A welding robot's stand needs the piece that joins it to the workshop floor. A 300 mm square steel column with a 6 mm wall is welded upright on its centre, and a 10 mm thick brace at the middle of each side runs out to 235 mm from the centre. Four M20 floor anchors stand at ±210 mm both ways from the same centre, and the piece may cover at most 600 mm square. In a crash the robot tilts the column by 17 kN m. The stand is washed and painted as one weldment, so liquid must be able to leave the column at the bottom. We build 300 a year for dry workshops.

The worst tilt is across the corners: 17 kN m over two anchors 594 mm apart is 28.6 kN on each. That force bends the plate's corner about a 283 mm line past the column's corner, with an 85 mm lever. At 15 mm thick the stress is 28,600 × 85 × 6 / (283 × 15²) ≈ 230 MPa, which leaves almost no margin to S235's 235, so a crash trial must include this plate. A 12 mm plate would see about 360 and yield.

A flat plate needs only laser cutting, and S235 welds readily to column and braces. At 500 mm square it carries the braces' full length and leaves 40 mm from each anchor's centre to the edge. The anchor holes are 22 mm, 2 mm over the thread, because anchors in concrete are never exactly placed. A 220 mm hole in the middle drains the column and lies well inside its wall. The corners are rounded to 25 mm.

The model, in CadQuery:

```python
"""Pedestal foot."""

import cadquery as cq

COLUMN_W = 300
FLOOR_PLATE_W, FLOOR_PLATE_T, ANCHOR_PITCH = 500, 15, 420

foot = (
    cq.Workplane("XY")
    .rect(FLOOR_PLATE_W, FLOOR_PLATE_W)
    .extrude(FLOOR_PLATE_T)
    .edges("|Z")
    .fillet(25)
)
foot = foot.cut(
    cq.Workplane("XY").circle(COLUMN_W / 2 - 40).extrude(FLOOR_PLATE_T)  # vents the column
)
foot = foot.cut(
    cq.Workplane("XY")
    .rarray(ANCHOR_PITCH, ANCHOR_PITCH, 2, 2)
    .circle(11)  # for M20 floor anchors
    .extrude(FLOOR_PLATE_T)
)

result = foot
```
